A welding torch's handle lies in this block, and three straps pull it in. Coordinates are the robot flange's: x = 0 on its axis, z = 0 on its face, torch toward −x.

The handle is an upright oval centred on x −117, 40 mm along x and 31 across, straight from z −82 to −151, and up to 70 °C. The strap ears end at x −114.5 and need a stop 0.5 mm behind them. Their M6 screws sit at y ±23, z −91.75, −116.75 and −141.75, with 200 N each.

Behind, a plastic arm 60 mm wide has its face at x −95, from z −151 up to −94. It holds M6 nuts at y ±13, z −101.5 and −134.5, their near faces at x −90.9. Two square pegs, 9 mm at the foot and 2 high with 45° sides, stand at (y, z) = (−23, −104.25) and (23, −129.25).

A push at the nozzle gives 11 N m of tilt and 5 N m of twist. Insulating; 200 yearly.

The block must insulate, stand 70 °C and cost no mould at 200 a year, so it is printed in ASA. It stands upright in the printer: the oval saddle comes out smooth, and every screw pulls along the layers.

It is 68.5 mm high, nearly the whole straight handle, which spreads the 11 N m of tilt. The saddle is cut 17 mm deep, so the oval's flanks take the twist. Only 2 mm remains behind the handle, but the arm's face backs it up to z −94. The top 11.5 mm stands free and bridges from flank to flank. There the top strap's 400 N, over 18.5 × 31 mm, presses with 0.7 MPa. The wall is under 5 mm thick for 16 mm of its width; held at both ends, it sees 0.7 × 16² / 24 = 7.5 N mm per mm in the middle, or 11 MPa at 2 mm thick. ASA bears some 40 MPa along the layers when cold and roughly half at 70 °C, so it doesn't break at once. But the strap pulls all the time, and a lasting load may use only about a third of those 20 MPa, some 7 MPa: at 70 °C the wall creeps back and the top strap slackens. The arm's face must go up to z −82.5, so that it backs the whole wall.

The strap nuts slide in from the sides, behind 8 mm of plastic, so they can be replaced. The four mounting screws have their heads in slots under the handle, where the torch covers them. Their holes are 8.2 mm for steel spacers: 3.2 mm of block and 4.1 mm of arm are squeezed by 0.3 mm before a 7 mm spacer takes the load.

Two tapered pockets fit the pegs with 0.2 mm of play and place the block.

CAD program (FreeCAD, mm):

```python
"""Clamp block."""

import math

import FreeCAD as App
import Part
from FreeCAD import Vector

HALF_WIDTH = 30
PLAY = 0.3
SPACER_HOLE = 8.2
SLOT_MOUTH = 0.8
BLOCK_FACE, BLOCK_BACK, BLOCK_BOTTOM = -114, -95, -151
BLOCK_SCREW_Y = 13
BLOCK_SCREW_ZS = (-134.5, -101.5)
BLOCK_SCREW_SEAT = -98.2
BAND_WIDTH = 18.5
BAND_PITCH = 25
BAND_SCREW_Y = 23
BAND_NUT_X = -106
GRIP_X, GRIP_A, GRIP_B = -117, 20, 15.5
TENON, TENON_HEIGHT = 9, 2
BLOCK_HEIGHT = 2 * BAND_PITCH + BAND_WIDTH
BLOCK_MID = BLOCK_BOTTOM + BLOCK_HEIGHT / 2
BAND_ZS = [BLOCK_MID + k * BAND_PITCH for k in (1, 0, -1)]
CLEAR = {2.5: 2.9, 3: 3.4, 5: 5.5, 6: 6.6}
NUT_FLATS, NUT_THICK = 10, 5.2  # ISO 4032 M6
BLOCK_HOLES = [(k * BLOCK_SCREW_Y, z) for z in BLOCK_SCREW_ZS for k in (-1, 1)]
BAND_HOLES = [(k * BAND_SCREW_Y, z) for z in BAND_ZS for k in (-1, 1)]
BAND_NUTS = [
    App.Placement(Vector(BAND_NUT_X, y, z), App.Rotation(Vector(0, y, 0), Vector(0, 0, y), Vector(1, 0, 0), "ZXY"))
    for y, z in BAND_HOLES
]


def facing_torch(x, y, z):
    return App.Placement(Vector(x, y, z), App.Rotation(Vector(0, 1, 0), -90))


BLOCK_TENONS = [facing_torch(BLOCK_BACK, k * BAND_SCREW_Y, BLOCK_MID - k * BAND_PITCH / 2) for k in (-1, 1)]


def outline(points, z=0.0):
    """A closed outline at height z."""
    corners = [Vector(x, y, z) for x, y in points]
    return Part.makePolygon(corners + corners[:1])


def cut(shape, tool, places):
    return shape.cut([tool.transformed(place.toMatrix()) for place in places])


def rod(d, z0, z1):
    return Part.makeCylinder(d / 2, z1 - z0, Vector(0, 0, z0))


def tapered(length, width, height):
    """A rectangular block from z = 0 up, its sides leaning in at 45 degrees."""
    wires = []
    for z in (0, height):
        x, y = length / 2 - z, width / 2 - z
        wires.append(outline([(-x, -y), (x, -y), (x, y), (-x, y)], z))
    return Part.makeLoft(wires, True, True)


def nut_slot(y):
    """A nut's seat from z = 0 up, y off the holder's middle, and the slot toward +x by which it is pushed in from the side."""
    flats, thick, reach = NUT_FLATS + PLAY, NUT_THICK + PLAY, HALF_WIDTH - y
    corner = flats / math.sqrt(3)
    seat = outline([
        (-corner, 0),
        (-corner / 2, -flats / 2),
        (reach, -flats / 2),
        (reach, flats / 2),
        (-corner / 2, flats / 2),
    ])
    slot = Part.Face(seat).extrude(Vector(0, 0, thick))
    mouth = tapered(thick + 2 * SLOT_MOUTH, flats + 2 * SLOT_MOUTH, SLOT_MOUTH)
    mouth = mouth.transformed(facing_torch(reach, 0, thick / 2).toMatrix())
    return slot.fuse(mouth).removeSplitter()


def tenon(play=0.0):
    return tapered(TENON + 2 * play, TENON + 2 * play, TENON_HEIGHT + play)


def head_slot(z):
    x, y, r = BLOCK_SCREW_SEAT, BLOCK_SCREW_Y, 11 / 2
    a, b = Vector(x, -y, z - r), Vector(x, y, z - r)
    c, d = Vector(x, y, z + r), Vector(x, -y, z + r)
    wire = Part.Wire([
        Part.LineSegment(a, b).toShape(),
        Part.Arc(b, Vector(x, y + r, z), c).toShape(),
        Part.LineSegment(c, d).toShape(),
        Part.Arc(d, Vector(x, -y - r, z), a).toShape(),
    ])
    return Part.Face(wire).extrude(Vector(BLOCK_FACE - BLOCK_SCREW_SEAT, 0, 0))


plan = outline([
    (BLOCK_FACE + 1.5, -HALF_WIDTH),
    (BLOCK_BACK - 0.6, -HALF_WIDTH),
    (BLOCK_BACK, -HALF_WIDTH + 0.6),
    (BLOCK_BACK, HALF_WIDTH - 0.6),
    (BLOCK_BACK - 0.6, HALF_WIDTH),
    (BLOCK_FACE + 1.5, HALF_WIDTH),
    (BLOCK_FACE, HALF_WIDTH - 1.5),
    (BLOCK_FACE, -HALF_WIDTH + 1.5),
], BLOCK_BOTTOM)
part = Part.Face(plan).extrude(Vector(0, 0, BLOCK_HEIGHT))

grip = Part.Ellipse(
    Vector(GRIP_X - GRIP_A, 0, BLOCK_BOTTOM),
    Vector(GRIP_X, -GRIP_B, BLOCK_BOTTOM),
    Vector(GRIP_X, 0, BLOCK_BOTTOM),
)
part = part.cut(Part.Face(Part.Wire([grip.toShape()])).extrude(Vector(0, 0, BLOCK_HEIGHT)))

part = cut(part, nut_slot(BAND_SCREW_Y), BAND_NUTS)
part = cut(part, rod(CLEAR[6], BLOCK_FACE - BAND_NUT_X, 8), BAND_NUTS)
part = part.cut([head_slot(z) for z in BLOCK_SCREW_ZS])  # the screws' heads lie under the handle
part = cut(part, rod(SPACER_HOLE, BLOCK_SCREW_SEAT - BLOCK_BACK, 0), [facing_torch(BLOCK_SCREW_SEAT, y, z) for y, z in BLOCK_HOLES])
part = cut(part, tenon(0.2), BLOCK_TENONS)

result = part.removeSplitter()
Part.show(result)
```
